- Backs a solid-state drive that is pressed toward its circuit board, so that the drive does not bend.
- Datum: the drive's contact edge and centreline, on the board's face.
- The drive is 22 mm wide and its underside is 2.45 mm up. It may be bare below, or carry packages 1.2 to 1.5 mm high. One or two pads may be stacked to suit.
- Up to 25 N presses on the drive through 12 mm squares centred at 19, 41 and 63 mm.
- Capacitors 0.55 mm high stand on the board between 28 and 54 mm, within 4.5 mm of the centreline.
- A film temperature sensor, 5 mm wide, is soldered at 43 to 47 mm, rises, and lies under the drive from 32 to 22 mm. Its tip must be held against the drive.
- Room: 4 to 77 mm along, 11 mm either side.
- The owner adds or removes the second pad by hand.
- 80,000 a year.

One thickness has to serve two kinds of drive. At 1.5 mm, two pads fill the 2.45 mm under a bare drive with an 18% squeeze, and one pad fills the 1.25 mm under 1.2 mm packages with 17%. Under 1.5 mm packages the squeeze is 37%, which pushes harder on the drive and needs a test.

The material is soft, self-adhesive EPDM sponge, die-cut from sheet. It gives about a quarter at 30 kPa, and 25 N over the pad's 920 mm² is 27 kPa.

The pad is 60 x 20 mm and runs from 11 to 71 mm, so it fully backs the first and last pressed squares and stays inside the drive's width. A 28 x 10 mm window, from 27 to 55 mm, clears the capacitors and lets the sensor rise; there the drive rests on the 5 mm strips at either side. The sensor's last 5 mm passes over the window's end, where the sponge holds it to the drive. All corners are rounded to 1 mm.

The part in CadQuery (millimetres):

```python
"""Spacer pad: x and y from its middle, which lies on the drive's centreline, 41 mm from the contact edge; z up from its underside."""

import cadquery as cq

PAD_R = 1
SPACER_L = 60
SPACER_W = 20
SPACER_T = 1.5
WINDOW_L = 28
WINDOW_W = 10

profile = (
    cq.Sketch()
    .rect(SPACER_L, SPACER_W)
    .vertices()
    .fillet(PAD_R)
)
window = (
    cq.Sketch()
    .rect(WINDOW_L, WINDOW_W)
    .vertices()
    .fillet(PAD_R)
)

pad = (
    cq.Workplane("XY")
    .placeSketch(profile)
    .extrude(SPACER_T)
    .cut(cq.Workplane("XY").placeSketch(window).extrude(SPACER_T))
)

result = pad
```
